One shape, turned half round the vertical for the other side, must guard either wheel of an indoor balancing robot, hold its angle sensor and carry three 40 g chokes. From the middle of the axle (x outward, y rear, z up, mm), it seats on the frame at x = 45.5 with M3 screws at (y, z) = (±50, 35) and tapered pins, 4 mm at the root and 2.4 long, at (±43, 35); the motor's mount lies within 35 mm of the axis, up to x = 52; the 55 mm wheel runs from x = 57.5 to 83.5, dished to x = 79 within 15 mm of the axis save for an 8.6 mm post, whose 6 mm magnet ends at x = 85.3; and the sensor board seats at x = 88 on M3 screws at (±10.75, 0), its 5 × 4.4 chip facing inward. The chokes' 22 mm windings, 16 long between flanges 26 across and 3 thick, lie along x round x = 76.5, at y = 0 and ±30.5, z = 48, under a cap with M3 screws at y = ±15.25; their soldered leads end in a 13.4 × 6 socket, upright at (50.5, −29.5) from z = 31, and 40 guards a year must survive falls.

Arch, cradles and sensor seat in one piece keep the sensor's position down to one joint. That form suits a PETG filament print, stood on the sensor bar's outer face so that arch and cradles build upright. The main face, 5.5 mm back from the bar's, the socket pockets and the ears overhang and need support.

- **Arch:** a 59 mm bore leaves 2 mm round the wheel.
- **Sensor bar:** it is 3.5 mm thick and 11 mm high, and passes 1 mm outside the wheel. Its 7.5 mm hole clears the chip's 6.7 mm diagonal and the 6 mm magnet, and two bosses, which reach 0.5 mm into the wheel's dish, hold 5 mm inserts.
- **Location:** tapered sockets fit the frame's pins without play; the screws only clamp.
- **Cradles:** they end at z = 46.5, 1.5 mm below the chokes' axes, so the chokes drop in from above and the cap can squeeze them.
- **Socket pockets:** there is one at each end, so the same fender fits both sides. Each is slotted toward the cradles, so the soldered harness goes in whole.
- **Ears:** 7.5 mm thick, since a backward fall lands on them; the sunk screw heads leave 4.2 mm under them.

The model, in build123d:

```python
"""Fender."""

from build123d import *

M3_CLEAR = 3.4
M3_SINK = 6.2
M3_INSERT = 4
INSERT_LENGTH, INSERT_HOLE = 5, 6.5  # the hole leaves room for the melt and the screw's tip
LEAD_IN = 0.4
SNUG = 0.1  # on the diameter; a printed seat comes out about that much small
PEG_D = 4
PEG_TIP_D = 3.2
PEG_LENGTH = 2.4
FENDER_PEG_Y = 43
HALF_WIDTH = 40
SIDE_THICK = 5.5
SIDE_X = HALF_WIDTH + SIDE_THICK
EAR_Y, EAR_Z, EAR_R = 50, 35, 8
FENDER_HALF, FENDER_ROOT, FENDER_TOP, FENDER_WAIST, FENDER_BOTTOM, FENDER_FACE, FENDER_WALL = 43, 47, 46.5, 31, -9.5, 82.5, 3.5
HOOD_BORE_R, HOOD_R, HOOD_X, EAR_THICK, EAR_SINK = 29.5, 33, 60.5, 7.5, 3.3
BAR_X, BAR_THICK, BAR_HEIGHT, BAR_HOLE = 88, 3.5, 11, 7.5
HOOD_BLEND = [(FENDER_FACE - 1, 32.7, 42), (FENDER_FACE + 0.6, 32.6, 36), (FENDER_FACE + 2.6, 32.4, 33.2), (BAR_X, 31.8, 32)]  # x, half width, half height
COIL_X, COIL_Z, COIL_PITCH, COIL_D, COIL_LENGTH, FLANGE_D, FLANGE_THICK = 76.5, 48, 30.5, 22, 16, 26, 3
CLAMP_WIDTH = 11
POCKET_X, POCKET_Y, POCKET_Z, POCKET_DEPTH, POCKET_WALL = 50.5, 29.5, 31, 8, 2  # the seat of the motor's socket
MR30 = (13.4, 6, 12, 6)
MR30_PITCH = 3.5
ENCODER_PITCH = 21.5
SIDES = (1, -1)
ON_BASE = (Align.CENTER, Align.CENTER, Align.MIN)
UNDER = (Align.CENTER, Align.CENTER, Align.MAX)


def side(x):
    """A plane across the axle that looks outward; its axes are y and z."""
    return Plane.YZ.offset(x)


def seats(plane, points):
    """Places on a plane, each with its z out of the material."""
    return [plane.location * Pos(point) for point in points]


def bore(places, d, depth):
    """A blind hole under each place."""
    with Locations(*places):
        Cylinder(d / 2, depth, align=UNDER, mode=Mode.SUBTRACT)


def sunk(places, depth, sink=20):
    """An M3 clearance hole under each head's seat, and the head's counterbore above it."""
    bore(places, M3_CLEAR, depth)
    with Locations(*places):
        Cylinder(M3_SINK / 2, sink, align=ON_BASE, mode=Mode.SUBTRACT)


def pegs(places, mode=Mode.ADD):
    """A tapered peg on each place, or its socket, which is a fifth deeper."""
    run = 1.2 if mode == Mode.SUBTRACT else 1
    with Locations(*places):
        Cone(PEG_D / 2, (PEG_D - run * (PEG_D - PEG_TIP_D)) / 2, run * PEG_LENGTH, align=ON_BASE, mode=mode)


def hull(*circles):
    """The sketch stretched round circles (x, y, radius): their discs and the tangents between them."""
    with BuildSketch() as outline:
        for x, y, r in circles:
            with Locations((x, y)):
                Circle(r)
        corners = []
        for (x0, y0, r0), (x1, y1, r1) in zip(circles, (*circles[1:], circles[0])):
            along = Vector(x1 - x0, y1 - y0)
            lean = (r0 - r1) / along.length
            out = along.normalized() * lean + along.normalized().cross(Vector(0, 0, 1)) * (1 - lean**2) ** 0.5
            corners += [Vector(x0, y0) + out * r0, Vector(x1, y1) + out * r1]
        Polygon(*corners, align=None)
    return outline.sketch


def near(shapes, *points):
    """Of vertices or edges, the one nearest to each point."""
    return [min(shapes, key=lambda s: (s.center() - Vector(p)).length) for p in points]


EAR_HOLES = [(s * EAR_Y, EAR_Z) for s in SIDES]
CLAMP_HOLES = [(COIL_X, s * COIL_PITCH / 2) for s in SIDES]
COILS = [(k * COIL_PITCH, COIL_Z) for k in (-1, 0, 1)]
ENCODER_HOLES = [(s * ENCODER_PITCH / 2, 0) for s in SIDES]
FENDER_PEGS = seats(side(SIDE_X), [(s * FENDER_PEG_Y, EAR_Z) for s in SIDES])
BAR_INSERTS = seats(side(BAR_X), ENCODER_HOLES)
CLAMP_INSERTS = seats(Plane.XY.offset(FENDER_TOP), CLAMP_HOLES)


def flank(half):
    """The fender seen from the side: upright at the inductors, drawn in toward the wheel."""
    with BuildSketch() as outline:
        add(hull((half - 20, FENDER_WAIST, 20), (half - 20, 60, 20), (20 - half, 60, 20), (20 - half, FENDER_WAIST, 20), (0, 0, HOOD_R)))
    return outline.sketch


ear_top, ear_bottom, cradle_x = EAR_Z + EAR_R, EAR_Z - EAR_R, COIL_X - CLAMP_WIDTH / 2
with BuildPart() as fender:
    loft([side(SIDE_X) * flank(FENDER_ROOT), side(FENDER_FACE) * flank(FENDER_HALF)], ruled=True)
    fillet(fender.faces().sort_by(Axis.X)[-1].edges(), 4)
    # The hood swells out of the face
    with Locations(side(COIL_X)):
        Cylinder(HOOD_R - 0.8, FENDER_FACE - COIL_X, align=ON_BASE)
    for x, across, high in HOOD_BLEND:
        with BuildSketch(side(x)):
            Ellipse(across, high)
    loft()
    # Seen from the front: the top rises to the cradles, and the skirt is cut back round the motor mount
    with BuildSketch(Plane.XZ) as elevation:
        corners = [(SIDE_X, ear_top), (SIDE_X + EAR_THICK, ear_top), (cradle_x, FENDER_TOP), (BAR_X + 1, FENDER_TOP), (BAR_X + 1, FENDER_BOTTOM),
                   (HOOD_X, FENDER_BOTTOM), (HOOD_X - 1, 7), (SIDE_X + 3, ear_bottom), (SIDE_X, ear_bottom)]
        Polygon(*corners, align=None)
        fillet(near(elevation.vertices(), corners[5]), 4)
        fillet(near(elevation.vertices(), corners[6]), 20)
    extrude(amount=EAR_Y, both=True, mode=Mode.INTERSECT)
    # Ears
    with BuildPart() as ears:
        with BuildSketch(side(SIDE_X)):
            with Locations((0, EAR_Z)):
                SlotCenterToCenter(2 * EAR_Y, 2 * EAR_R)
        extrude(amount=EAR_THICK)
        fillet(ears.faces().sort_by(Axis.X)[-1].edges(), 2.5)
    # Open well behind the cradles, for the inductors' inner flanges and the motor leads
    with BuildSketch(side(SIDE_X)):
        with Locations((0, 20)):
            RectangleRounded(2 * (FENDER_HALF - FENDER_WALL), 40, 10, align=(Align.CENTER, Align.MIN))
        Circle(HOOD_R - 0.5, mode=Mode.SUBTRACT)
    extrude(amount=cradle_x - SIDE_X, mode=Mode.SUBTRACT)
    with BuildSketch(Plane.XY):
        with Locations((SIDE_X, 0)):
            RectangleRounded(2 * (HOOD_X - SIDE_X - 1.5), 2 * (FENDER_HALF - FENDER_WALL - 2), 4)
    extrude(amount=FENDER_TOP, mode=Mode.SUBTRACT)
    # A pocket for the motor's socket at each end of the well, so that one fender serves both sides
    with BuildSketch(Plane.XY.offset(POCKET_Z - POCKET_WALL)):
        with Locations((POCKET_X, 0)):
            Rectangle(MR30[1] + 2 * POCKET_WALL, 2 * FENDER_HALF - FENDER_WALL)
            Rectangle(MR30[1] + 2 * POCKET_WALL, 2 * (POCKET_Y - POCKET_WALL) - MR30[0], mode=Mode.SUBTRACT)
        # The slot for its leads is open toward the cradles, so that the soldered harness goes in from above
        with Locations(*[(POCKET_X - MR30[1] / 4, s * POCKET_Y) for s in SIDES]):
            Rectangle(MR30[1] + POCKET_WALL, 3 * MR30_PITCH, align=(Align.MIN, Align.CENTER), mode=Mode.SUBTRACT)
    extrude(amount=POCKET_WALL + POCKET_DEPTH)
    with BuildSketch(Plane.XY.offset(POCKET_Z + POCKET_DEPTH - LEAD_IN)) as pockets:
        with Locations(*[(POCKET_X, s * POCKET_Y) for s in SIDES]):
            Rectangle(MR30[1] + 2 * SNUG, MR30[0] + 2 * SNUG)
    extrude(amount=LEAD_IN - POCKET_DEPTH, mode=Mode.SUBTRACT)
    extrude(pockets.sketch, LEAD_IN, taper=-45, mode=Mode.SUBTRACT)
    pegs(FENDER_PEGS, Mode.SUBTRACT)
    # Wheel arch, and the bar across it that carries the encoder
    bore([side(BAR_X).location], 2 * HOOD_BORE_R, BAR_X - SIDE_X)
    with BuildSketch(side(BAR_X)):
        Rectangle(2 * HOOD_R, BAR_HEIGHT)
        Circle(HOOD_BORE_R + 1, mode=Mode.INTERSECT)
    extrude(amount=-BAR_THICK)
    with Locations(*BAR_INSERTS):
        Cylinder(4, INSERT_LENGTH, align=UNDER)
    bore([side(BAR_X).location], BAR_HOLE, 2 * BAR_THICK)
    bore(BAR_INSERTS, M3_INSERT, INSERT_HOLE)
    # Three cradles, with room for the inductors' flanges at both ends
    bore(seats(side(BAR_X), COILS), COIL_D, BAR_X - COIL_X + COIL_LENGTH / 2)
    bore(seats(side(BAR_X), COILS), FLANGE_D + 0.5, BAR_X - COIL_X - COIL_LENGTH / 2 + 0.3)
    bore(seats(side(COIL_X - COIL_LENGTH / 2 + 0.3), COILS), FLANGE_D + 0.5, FLANGE_THICK + 0.8)
    bore(CLAMP_INSERTS, M3_INSERT, INSERT_HOLE)
    sunk(seats(side(SIDE_X + EAR_THICK - EAR_SINK), EAR_HOLES), EAR_THICK)

result = fender.part
```
